- Closes the air side of one bellows in a metal-free chemical pump. Datum: the body's stop face, measured outwards.
- Body boss: M180x3, threaded to 21.5 mm, then plain, 176.8 mm across, to 43 mm.
- The bellows flange, 170 mm outside, ends at 47.7 mm. Its O-ring, 152x4 mm in a 2.6 mm groove, needs 1.1 mm of squeeze.
- The bellows is 112 mm inside, its flange 140 mm. Its last fold reaches out to 41.3 mm at mid-stroke and 41.9 mm at the end of the stroke. Its piston's 60 mm crown comes out to 24 mm.
- A 15.85 mm canister slides on the axis; its flat 8 mm land must shut the shift-air hole at 47 mm.
- Outside, two R1/4 elbows need 11 mm of thread: shift air on the axis, drive air 50 mm off it, above on the right head, below on the left.
- 5 bar acts within 160 mm: 10.1 kN. Proof is 7.5 bar.
- Dry air inside, acid fumes outside, liquid of 100 °C nearby.
- Room: 77 mm outwards, 104 mm radius, where a muffler lies beside the head. Lifted by hand.
- 600 a year.

No liquid touches the head, so it can be PP at 0.9 kg/L instead of PTFE at 2.2. It is turned from bar.

The whole head is the nut. Outside its 180 mm thread, the 204 mm rim has 7,240 mm², so 10.1 kN gives 1.4 MPa, and 2.1 MPa at proof.

The floor is 16 mm thick under the O-ring and 21.5 mm in a ring nearer the middle, with R5 corners where pressure bends it. Its face lies at 48 mm, which gives the ring its squeeze and clears the flange by 0.3 mm.

A 105 mm post fills about 0.18 L of the bellows that air would otherwise fill at every stroke. Its side stays 3.5 mm from the folds and its end 3 mm from the crown. At the end of the stroke the last fold comes within 0.3 mm of the R5 corner at the post's foot, so that corner must not grow. In the post, a 16 mm bore guides the canister down to a flat seat round a 5 mm hole.

The drive air's 5 mm hole sits at 47 mm radius; at 50 mm it would leave no wall to the post's side. The thread's start decides at what angle the head stops, so the drive port is marked out with the head screwed home.

The model, in build123d:

```python
"""Head. Z runs outwards from the pump's centre; the body's stop face is at z = 38."""

from collections import namedtuple
from math import copysign
from build123d import *

Thread = namedtuple("Thread", "d pitch")
M180 = Thread(180, 3)
EDGE = 0.5
G14, AIR_STUD, AIRWAY_D = Thread(13.16, 1.337), 12, 5
LEAD_IN = 60  # the cone that leads the canister into its bore
STAND_OFF = 1
HEAD_D, RIM_X, HEAD_X = 204, 38, 102
HEAD_CHAMFER, RIM_CHAMFER, DRIVE_R = 5, 2, 50
HEAD_THREAD_X, FLOOR_X, HEAD_FILLET = 62.5, 86, 5  # a head is home when its rim meets the body
STEP_D, STEP_X, FILLER_D, FILLER_X, SHIFT_SEAT_X = 132, 80.5, 105, 65, 85
DRIVE_AIRWAY_R = 47
CAN_D = 16
DOWN = (Align.CENTER, Align.CENTER, Align.MAX)
OVER = Rot(0, 180, 0)
HEAD_PORTS = [Pos(0, 0, HEAD_X), Pos(-DRIVE_R, 0, HEAD_X)]
HEAD_AIRWAYS = [Pos(0, 0, HEAD_X), Pos(-DRIVE_AIRWAY_R, 0, HEAD_X)]


def core(thread):
    """The tap drill."""
    return round(thread.d - thread.pitch, 1)


def depths(thread, length):
    """How deep a hole is tapped and drilled for a stud of that length."""
    spare = round(1.5 * thread.pitch + 0.1, 1)
    return length + spare, length + 2 * spare


def drum(d, z0, z1, edge=EDGE):
    """Outline of a cylinder whose edge at z1 is broken."""
    return [(d / 2, z0), (d / 2, z1 - copysign(edge, z1 - z0)), (d / 2 - edge, z1)]


def section(outline, bore=0):
    """The half section between an outline and a bore, to be revolved."""
    with BuildSketch(Plane.XZ) as sketch:
        Polygon((bore / 2, outline[0][1]), *outline, (bore / 2, outline[-1][1]), align=None)
    return sketch.sketch


def drill(d, depth):
    Cylinder(d / 2, depth, align=DOWN, mode=Mode.SUBTRACT)


def tap(thread, length):
    tapped, drilled = depths(thread, length)
    drill(core(thread), drilled)
    drill(thread.d, tapped)


def ring_bore(d, depth):
    CounterSinkHole(d / 2, d / 2 + EDGE, depth, LEAD_IN)


HEAD = [(HEAD_D / 2 - RIM_CHAMFER, RIM_X), *drum(HEAD_D, RIM_X + RIM_CHAMFER, HEAD_X, HEAD_CHAMFER)]
HEAD_ROOM = [(M180.d / 2, RIM_X), (M180.d / 2, HEAD_THREAD_X), (core(M180) / 2, HEAD_THREAD_X), (core(M180) / 2, FLOOR_X),
             (STEP_D / 2, FLOOR_X), (STEP_D / 2, STEP_X), (FILLER_D / 2, STEP_X), (FILLER_D / 2, FILLER_X)]

with BuildPart() as head:
    revolve(section(HEAD))
    revolve(section(HEAD_ROOM), mode=Mode.SUBTRACT)  # its middle fills the bellows, so that little air is wasted
    circles = head.edges().filter_by(GeomType.CIRCLE).group_by(Axis.Z)
    fillet([*circles[-3], circles[-4].sort_by(SortBy.RADIUS)[0]], HEAD_FILLET)
    with Locations(Pos(0, 0, FILLER_X) * OVER):
        ring_bore(CAN_D, SHIFT_SEAT_X - FILLER_X)
    with Locations(*HEAD_PORTS):  # the drive port is marked out with the head screwed home on its own boss
        tap(G14, AIR_STUD - STAND_OFF)
    with Locations(*HEAD_AIRWAYS):
        drill(AIRWAY_D, HEAD_X - FILLER_X)

result = head.part
```
